In a metal-clad breaker the earth fault current, 50 kA for 2 s, leaves the frame through a copper angle bolted to the back wall. The wall is 4 mm mild steel, powder coated once this part is on it. This part gives the angle a conducting seat on it.

Datum: the midpoint between the angle's two bolts, on the wall's rear face; x points away from the angle's bend, z up.

- Bolts: M10, at z ±22 mm, through wall, seat and angle.
- The angle's flat foot covers x -28 to +24 and z ±40 mm. Beyond x -28 it curves away from the wall.
- A Ø10 hole in the wall at x -36, z +45 must stay open.
- The seat may lift the foot by 5 mm at most.
- The joint must keep its low resistance for the breaker's life in indoor air, without upkeep.
- 600 a year.

The current has to cross from copper into a painted wall, so the seat must be bare metal that does not rust. Stainless 304 does that: it is masked while the wall is coated, and needs no finish of its own.

It is a laser cut plate of 56 x 84 x 3 mm with 3 mm corners, welded to the wall all round. The weld leads the current into the wall without the bolts. The edge is about 275 mm long, so 275 × 4 = 1,100 mm² of wall lead up to it, and 50 kA is 45 A/mm² there.

The plate stands 2 mm past the foot above and below. On the bend side it ends where the angle starts to curve away, which leaves room for the weld. At 3 mm thick, its face stands clear of the paint, so the copper lands on steel only. Two Ø11 holes pass the M10 bolts.

The part in CadQuery (millimetres):

```python
"""Ground pad. Welded all round to the back wall and left bare: 1100 mm2 of the wall lead up to it.
The brief's datum, midway between the bolts, is at x 36, y 64 here, and y is the brief's z. z = 0 is the face under the angle, z = 3 the one on the wall."""

import cadquery as cq

SIDES = (-1, 1)
CLEAR = {3: 3.4, 4: 4.5, 5: 5.5, 6: 6.6, 8: 9, 10: 11, 12: 13.5, 16: 17.5}  # clearance holes, ISO 273 medium
SHOE_PAD_T = 3
SHOE_W = 60
SHOE_FOOT = (36, 64)
SHOE_FOOT_H = 80
SHOE_BOLTS = [(SHOE_FOOT[0], SHOE_FOOT[1] + s * 22) for s in SIDES]

pad = (
    cq.Workplane("XY")
    .center(*SHOE_FOOT)
    .rect(SHOE_W - 4, SHOE_FOOT_H + 4)
    .extrude(SHOE_PAD_T)
    .edges("|Z")
    .fillet(3)
)
holes = cq.Workplane("XY").pushPoints(SHOE_BOLTS).circle(CLEAR[10] / 2).extrude(SHOE_PAD_T)

result = pad.cut(holes)
```
